Design the upright housing of a small cleanroom robot. It stands between a base plate and a top plate 124 mm above it, and encloses two drives. The datum is the centre of its lower face, in mm.

- Drives: 32 mm square motors centred at y = ±37.8, adjustable outward by 0.5. They must be open to inspection from both y ends.
- Base: four M4 screws at (±34.3, ±44.3); two 3 mm dowels, 3 proud, at (45.5, ±22).
- Top plate: four M3 screws at (±44, ±27); its spigot enters 5 mm, with a 12 mm wide lug at each y end.
- End covers: 48 wide, 2.5 thick, flush; one M2.5 screw each at z = 4.
- A connector 64 x 8 passes through the -x side, centred at z = 6.7. Solder tails stand behind its board at x = -39.
- Suction: M5 port on the +x side at z = 36.6.
- Tilt 6 N m; 150 a year.

Everything inside is enclosed by one constant section, so an extrusion in 6063-T6 saves hollowing out a block. A year takes only 150 × 0.124 = 19 m, so the die is justified by saved milling, not by quantity.

The section is 100 x 120 mm with 25 mm clipped corners. The motors reach 37.8 + 16 + 0.5 = 54.3 mm, and the end walls start at 54.5 mm. Side and corner walls are 9 mm thick, which leaves 2.5 mm of metal round each M4 thread. End walls are 5.5 mm; after the 2.5 mm cover rebate, 3 mm remains for the cover's thread. A 2 mm relief in the -x wall clears the solder tails.

After sawing, both ends are faced and drilled. The mill cuts a 36 x 96 mm window in each end wall for inspection, notches 18 mm wide for the lugs, and a 65 mm notch for the connector. Anodising finishes it.

Left as extruded, the inside is too tight. The 109 mm between the end walls can vary by about ±0.6 mm, so each wall can stand 0.3 mm further in. A motor at the end of its adjustment has only 0.2 mm to spare, and can catch as the column slides over the drives; the top plate's spigot, with 0.2 mm of play, may not enter. So, before anodising, the mill also opens the top of the inside by 0.3 mm on every face but the relief, which gives motors and spigot 0.5 mm. It goes 21 mm deep: the windows start 14 mm down, but wall remains in their rounded corners to 20 mm, where a motor's edges can catch too. On their inner side the top plate's M3 threads keep 1.2 mm of metal; the tilt pulls them with only 6 / 0.054 / 2 = 56 N each.

The model, in build123d:

```python
"""Column."""

from math import radians, sqrt, tan
from typing import NamedTuple
from build123d import *

EDGE = 0.3  # lead-in of the dowel holes
WIDTH = 100
BASE_T = 8
COLUMN_DEPTH, COLUMN_H, COLUMN_CORNER = 120, 124, 25
SIDE_WALL, END_WALL = 9, 5.5  # the corner walls are as thick as the sides
TAIL_RELIEF, TAIL_RELIEF_W = 2, 44  # keeps the wall off the board's solder tails
TOP_SCREW_X, TOP_SCREW_Y = 44, 27  # clear of the robot's arm, which folds over the top plate
COLUMN_DOWELS = [(WIDTH / 2 - SIDE_WALL / 2, y) for y in (-22, 22)]
SPIGOT_H, SPIGOT_PLAY, LUG_W, LUG_FILLET = 5, 0.2, 12, 3
LUG_NOTCH = (LUG_W + 2 * LUG_FILLET, SPIGOT_H + SPIGOT_PLAY)
PANEL_W = 48
PANEL_T = 2.5
PANEL_SCREW = 4
WINDOW_W, WINDOW_H, WINDOW_R = 36, 96, 6
MOUTH_CUT, MOUTH_R = 0.3, 3  # milled off the extruded faces at the top, so that the motors and the spigot pass
MOUTH_H = (COLUMN_H - WINDOW_H) / 2 + WINDOW_R + 1  # to below the windows' rounded corners
Z_SEAM = BASE_T + COLUMN_H
Z_SPIGOT = Z_SEAM - SPIGOT_H
DOWEL = 3
STOP_PIN = 4
STANDOFF_H = 60
PLATE_T = 6
Z_PLATE_TOP = Z_SPIGOT - STANDOFF_H
Z_PLATE = Z_PLATE_TOP - PLATE_T
FLAG_H = 7
VANE_T = 2
SENSOR_H = 12
Z_SENSOR = Z_PLATE - SENSOR_H
Z_INNER = Z_SENSOR + (SENSOR_H + VANE_T) / 2 - FLAG_H
SWIVEL_PORT = 4.4
INLET_Z = Z_INNER - SWIVEL_PORT  # flush M5 port for the host
HEADER_L, HEADER_H, HEADER_Z = 64, 8, 14.7  # IEC 60603-13 latch header, 34 ways at 2.54
NOTCH_W, NOTCH_H = HEADER_L + 1, HEADER_Z + HEADER_H / 2 + 0.5 - BASE_T
UP, DOWN = (0, 0, 1), (0, 0, -1)
FLOOR = (Align.CENTER, Align.CENTER, Align.MIN)
PITCHES = {2: 0.4, 2.5: 0.45, 3: 0.5, 4: 0.7, 5: 0.8}
PRESS = {DOWEL: 0.02, STOP_PIN: 0.03}


class Drilling(NamedTuple):
    """A hole: its mouth, its way in, and what the tools leave."""

    at: tuple
    along: tuple
    d: float
    depth: float
    through: bool = False
    tap: float = 0
    tap_depth: float = 0
    reamed: bool = False
    sink: float = 0
    recess: tuple = ()
    flat: bool = False

    @property
    def drill_d(self):
        return round(self.d - 0.2, 1) if self.reamed else self.d


def tapped(spots, z, along, size, depth, through=False):
    pitch = PITCHES[size]
    return [Drilling((x, y, z), along, round(size - pitch, 2), depth if through else depth + 3 * pitch, through, size, depth) for x, y in spots]


def dowelled(spots, z, along, depth, through=False, d=DOWEL, tight=False):
    """Reamed holes; a tight one is the one that its pin is pressed into."""
    return [Drilling((x, y, z), along, d - PRESS[d] if tight else d, depth, through, reamed=True, sink=d + 2 * EDGE) for x, y in spots]


def corners(x, y):
    return [(x, y), (-x, y), (-x, -y), (x, -y)]


def drill(holes):
    """Cuts the holes out of the part that is being built."""
    for hole in holes:
        bore = hole.drill_d
        bottom = hole.depth + (0.6 if hole.reamed and not hole.through else 0)
        rim = [(0, -1)]
        if hole.recess:
            rim += [(hole.recess[0] / 2, -1), (hole.recess[0] / 2, hole.recess[1]), (hole.d / 2, hole.recess[1])]
        elif hole.sink:
            rim += [(hole.sink / 2, -1), (hole.sink / 2, 0), (hole.d / 2, (hole.sink - hole.d) / 2)]
        else:
            rim += [((hole.tap or hole.d) / 2, -1)]
        if hole.through:
            rim += [((hole.tap or hole.d) / 2, bottom + 0.01), (0, bottom + 0.01)]
        else:
            if hole.tap or hole.reamed:
                finished = hole.tap_depth or hole.depth
                rim += [((hole.tap or hole.d) / 2, finished), (bore / 2, finished)]
            rim += [(bore / 2, bottom), (0, bottom + (0 if hole.flat else bore / 2 * tan(radians(20))))]
        rim[:2] = [(0, 0), (rim[1][0], 0)]
        rim = [p for p, q in zip(rim, [None, *rim]) if p != q]
        section = Face(Wire.make_polygon([(r, 0, z) for r, z in rim]))
        add(Plane(hole.at, z_dir=hole.along) * Solid.revolve(section, 360, Axis.Z), mode=Mode.SUBTRACT)


def octagon(width, depth, corner, inset=0):
    x, y, c = width / 2 - inset, depth / 2 - inset, corner - inset * (2 - sqrt(2))
    return [(x, c - y), (x, y - c), (x - c, y), (c - x, y), (-x, y - c), (-x, c - y), (c - x, -y), (x - c, -y)]


CORNER_FACE = ((WIDTH - COLUMN_CORNER) / 2, (COLUMN_DEPTH - COLUMN_CORNER) / 2)  # its middle
COLUMN_SCREWS = corners(*(v - SIDE_WALL / 2 / sqrt(2) for v in CORNER_FACE))
TOP_SCREWS = corners(TOP_SCREW_X, TOP_SCREW_Y)
COLUMN_OUTLINE = octagon(WIDTH, COLUMN_DEPTH, COLUMN_CORNER)
PANEL_Y = COLUMN_DEPTH / 2 - PANEL_T


def column_room(inset=0):
    x, y = WIDTH / 2 - SIDE_WALL, COLUMN_DEPTH / 2 - END_WALL
    return octagon(2 * x, 2 * y, x + y - sum(CORNER_FACE) + SIDE_WALL * sqrt(2), inset)


def column_bore():
    """The room, with the relief behind the board."""
    room, y = column_room(), TAIL_RELIEF_W / 2
    wall = room[4][0]
    return [*room[:5], (wall, y + TAIL_RELIEF), (wall - TAIL_RELIEF, y), (wall - TAIL_RELIEF, -y), (wall, -y - TAIL_RELIEF), *room[5:]]


def panel_screw_holes(z):
    return [Drilling((0, side * PANEL_Y, z), (0, -side, 0), 2.05, END_WALL - PANEL_T, True, 2.5, END_WALL - PANEL_T) for side in (-1, 1)]


COLUMN_HOLES = [
    *tapped(COLUMN_SCREWS, 0, UP, 4, 10),
    *tapped(TOP_SCREWS, COLUMN_H, DOWN, 3, 9),
    *dowelled(COLUMN_DOWELS, 0, UP, 3.5),
    *panel_screw_holes(PANEL_SCREW),
    Drilling((WIDTH / 2, 0, INLET_Z - BASE_T), (-1, 0, 0), 4.2, SIDE_WALL, True, 5, SIDE_WALL),
]

with BuildPart() as column:
    with BuildSketch():
        Polygon(*COLUMN_OUTLINE, align=None)
        Polygon(*column_bore(), align=None, mode=Mode.SUBTRACT)
    extrude(amount=COLUMN_H)
    with BuildSketch(Plane.XY.offset(COLUMN_H - MOUTH_H)) as mouth:  # the relief lies deeper, and stays as extruded
        Polygon(*column_room(-MOUTH_CUT), align=None)
        fillet(mouth.vertices(), MOUTH_R)
    extrude(amount=MOUTH_H, mode=Mode.SUBTRACT)
    with Locations((0, PANEL_Y + PANEL_T), (0, -PANEL_Y - PANEL_T)):  # rebates for the service covers
        Box(PANEL_W, 2 * PANEL_T, COLUMN_H, align=FLOOR, mode=Mode.SUBTRACT)
    with BuildSketch(Plane.XZ):
        with Locations((0, COLUMN_H / 2)):
            RectangleRounded(WINDOW_W, WINDOW_H, WINDOW_R)
    extrude(amount=COLUMN_DEPTH, both=True, mode=Mode.SUBTRACT)
    with Locations((0, 0, COLUMN_H - LUG_NOTCH[1])):  # for the top plate's lugs
        Box(LUG_NOTCH[0], COLUMN_DEPTH, LUG_NOTCH[1], align=FLOOR, mode=Mode.SUBTRACT)
    with Locations((-WIDTH / 2, 0)):  # the header stands out here
        Box(2 * SIDE_WALL + 6, NOTCH_W, NOTCH_H, align=FLOOR, mode=Mode.SUBTRACT)
    drill(COLUMN_HOLES)

result = column.part
```
